Staff slide a litter bin out of a cleaning robot and tip it out, so its cover must lift off by hand. The bin's rim is 198.5 mm wide and 115 mm deep with 6 mm corners and 2 mm walls; a steel deck lies 4.5 mm above it, and the bin rests only on its rear half, so its nose can drop when litter gathers in front. A filter 61 mm wide stands inside, from 4.5 to 18.5 mm behind the front face, centred 51.5 mm to one side, its top 3.3 mm under the rim, and must not tip back or ride up. Suction reaches 4 kPa; 1,000 are needed a year.

Suction presses the cover down, so it needs no catch: it is a 2 mm plate that lies on the rim, with a 3 mm deep skirt that fits inside the walls with 0.2 mm of play.

At 4 kPa the plate sees about 7 MPa and bows by some 3 mm in the middle, where there is only litter below.

Two runners on top, 40 mm long and near the back, end 0.6 mm under the deck. When the nose tries to drop, the rear rises and the runners stop it. They slide along under the deck as the bin comes out.

Underneath, a tab 41 mm wide and 9 mm deep stands just behind the filter, and a small rib ends 0.4 mm above its top. Closing the cover therefore secures the filter, and lifting it frees it.

These features all point along one pull with 2 degrees of draft, so a simple two-part mould makes it in ABS.

The part in build123d (millimetres):

```python
"""Bin lid. Its runners slide under the deck, and keep the bin's nose up.

z = 0 lies on the bin's rim and x = 0 in its middle, with the filter on the +x side.
y runs toward the back; the bin's front face is at y = 37.
"""

import math
from build123d import *

CUT = Mode.SUBTRACT


def both(*spots):
    """Spots on the left, each with its mirror image."""
    return [(side * x, y) for x, y in spots for side in (1, -1)]


DECK_Z = 140
REAR_BRIDGE_X = 100
BIN_W = 2 * REAR_BRIDGE_X - 1.5
BIN_FRONT = 37
BIN_BACK = 152
BIN_TOP = 135.5
BIN_WALL = 2
FILTER_X = (21, 82)
FILTER_T = 14
FILTER_GAP = 2.5


def outline(points, plane=Plane.XY):
    """A closed sketch through (x, y) or (x, y, corner radius)."""
    with BuildSketch(plane) as sketch:
        with BuildLine():
            Polyline([p[:2] for p in points], close=True)
        make_face()
        for x, y, r in (p for p in points if len(p) == 3):
            fillet(sketch.vertices().sort_by_distance((x, y, 0))[0], r)
    return sketch.sketch


def oblong(x0, x1, y0, y1, r=0):
    return [(x, y, r) if r else (x, y) for x, y in ((x0, y0), (x1, y0), (x1, y1), (x0, y1))]


def centred(w, h, r=0, x=0, y=0):
    return oblong(x - w / 2, x + w / 2, y - h / 2, y + h / 2, r)


def prism(points, z0, z1, plane=Plane.XY, mode=Mode.ADD, draft=0):
    """Extrudes an outline from z0 to z1 along the plane's normal; with draft it narrows on the way."""
    way = plane.z_dir * math.copysign(1, z1 - z0)
    face = outline(points, plane.offset(z0)).face()
    extrude(face if face.normal_at().dot(way) > 0 else -face, abs(z1 - z0), taper=draft, mode=mode)


def bin_plan(inset=0):
    return oblong(inset - BIN_W / 2, BIN_W / 2 - inset, BIN_FRONT + inset, BIN_BACK - inset, 6 - inset)


FILTER_BACK, FILTER_TOP = BIN_FRONT + BIN_WALL + FILTER_GAP + FILTER_T, 3.3  # at the bin's rim, and how far under it the filter ends

with BuildPart() as lid:
    prism(bin_plan(), 0, BIN_WALL)
    for x, y in both((70, BIN_BACK - 25)):
        prism(centred(1.2, 40, 0, x, y), BIN_WALL, DECK_Z - BIN_TOP - 0.6, draft=2)
    prism(bin_plan(BIN_WALL + 0.2), 0, -3, draft=2)
    prism(bin_plan(BIN_WALL + 1.8), 0, -3, mode=CUT, draft=-2)
    prism(oblong(FILTER_X[0] + 10, FILTER_X[1] - 10, FILTER_BACK + 0.1, FILTER_BACK + 1.9), 0, -9, draft=2)
    prism(centred(1.4, 10, x=sum(FILTER_X) / 2, y=FILTER_BACK - 4), 0, 0.4 - FILTER_TOP, draft=2)

result = lid.part
```
